One shaft must join the two fine-focus knobs, on opposite sides of a microscope stand's column. Distances are from the column's middle plane.

The shaft turns in a bearing on each side, from 54.6 to 57.6 mm, with bores of 3.00 mm right and 3.03 mm left. Between them it passes through a 3.2 mm tube. On the right a loose gear with a 3.00 mm bore runs on it from 57.7 to 64.6 mm. Next, from 64.7 to 68.6 mm, comes a pinion with a 3.00 mm bore that must turn with the shaft.

Each knob has a brass insert from 73.5 to 85.5 mm, with a 5.7 mm spring pocket up to 78 mm and a 3.0 mm bore from there on, and an M3 set screw at 81.5 mm. The knobs must come off.

Torque is 30 N mm, at worst 63 N mm. One dial division is 3.6°. The shaft is fitted from the right. 3,000 a year.

Everything on this shaft has a bore of about 3 mm, and only the pinion may grip. So it is 2.96 mm nearly everywhere, a running fit, with one 3.9 mm length at 3.02 mm where the pinion presses on. That seat lies outside the right bearing, so the shaft still slides in from the right.

It is turned from 303 stainless bar and ground, because the fits differ by hundredths of a millimetre. Stainless needs no plating that would change them.

Strength is ample: 16 x 63 / (π x 2.96³) = 12 MPa, or about 20 at the flats. From the left knob's screw to the pinion is 148 mm, and 30 N mm winds that by about 0.4°, roughly an eighth of a dial division.

The shaft is 172 mm long and ends 0.5 mm beyond each insert. A flat 7 mm long and 0.38 mm deep at each end takes the set screw, so its burr can't jam the insert.

The model, in build123d:

```python
"""Fine shaft."""

from build123d import *

UP = (Align.CENTER, Align.CENTER, Align.MIN)
CUT, SIDES = Mode.SUBTRACT, (1, -1)
play = 0.04  # running fits, off the shaft
ground_tight = 0.02
wheel_t = 3
pinion_t = 3.9
gear_gap = 0.1
last_t = 6
gear_step = pinion_t + wheel_t + gear_gap
fine_d, fine_end_y, fine_flat, fine_flat_l = 3, 86, 1.1, 7
collar_y = 33.2
collar_t = 6.3
wave_gap = 2
brake_t = 1.5
brake_y = collar_y + collar_t + wave_gap
carrier_y = brake_y + brake_t
carrier_t = 8
output_y = carrier_y + 0.4
cup_y = output_y + last_t + 0.2
web_y = cup_y + carrier_t
gears_y = web_y + gear_gap
input_y = gears_y + gear_step


def rod(d, z0, z1, mode=Mode.ADD):
    with Locations((0, 0, z0)):
        Cylinder(d / 2, z1 - z0, align=UP, mode=mode)


fine_steps = [(fine_d - play, -fine_end_y, input_y), (fine_d + ground_tight, input_y, input_y + pinion_t), (fine_d - play, input_y + pinion_t, fine_end_y)]

with BuildPart() as part:
    for step in fine_steps:
        rod(*step)
    with Locations(*[(fine_flat, 0, s * fine_end_y) for s in SIDES]):  # flats for the knobs' set screws
        Box(1, fine_d, 2 * fine_flat_l, align=(Align.MIN, Align.CENTER, Align.CENTER), mode=CUT)

result = part.part
```
